On each of a robot's four axles two 6004 ball bearings are pressed onto a 20.01 mm journal, and their inner rings, 27 mm across at the face, must be held 28 mm apart. The piece that does this turns with the axle, inside a fixed sleeve of 37 mm bore that spaces the outer rings, also by 28 mm; it sees about 100 N of side force when the robot turns on the spot, and lives in a closed housing. It has to go on by hand between the two pressing operations, 400 times a year.

A plain ring does it, turned from 6061 tube, parted off and faced to 28 mm. The length is the one size that matters, since it must match the sleeve's: if the ring is the shorter of the two, pressing the second bearing home squeezes the balls endways. So the ring is held to 28.00 to 28.05 mm and the sleeve to 27.95 to 28.00 mm, which leaves at most 0.1 mm of extra end play.

The 20.2 mm bore leaves about 0.1 mm all round on the journal, so the ring slides on by hand and needs no pressing. Outside it is 25 mm, which keeps it 1 mm inside the edge of the inner rings, away from the bearings' seals, and 6 mm clear of the fixed sleeve.

All four edges have 0.5 mm chamfers. They leave a contact face from 21.2 to 24 mm, about 100 mm², so 100 N presses with 1 MPa. Steel would add weight and nothing else.

The model, in build123d:

```python
"""Axle spacer. Between the inner rings; it is slid onto the axle in the open."""

from build123d import *

UP = (Align.CENTER, Align.CENTER, Align.MIN)
LEAD = 0.5  # lead-in chamfer of bores, spigots and shaft ends
BEARING_W = 12
BEARING_SPAN = 40
SPACER_L = BEARING_SPAN - BEARING_W
INNER_SPACER = (25, 20.2)


def lead_in(part, rims, size=LEAD):
    """Chamfers the round edges given as (diameter, z)."""
    rounds = part.edges().filter_by(GeomType.CIRCLE)
    chamfer([e for e in rounds for d, z in rims if abs(2 * e.radius - d) < 0.01 and (e.arc_center - Vector(0, 0, z)).length < 0.01], size)


def ring_spacer(diameter, bore):
    with BuildPart() as spacer:
        Cylinder(diameter / 2, SPACER_L, align=UP)
        Hole(bore / 2)
        lead_in(spacer, [(d, z) for d in (diameter, bore) for z in (0, SPACER_L)])
    return spacer.part


result = ring_spacer(*INNER_SPACER)
```
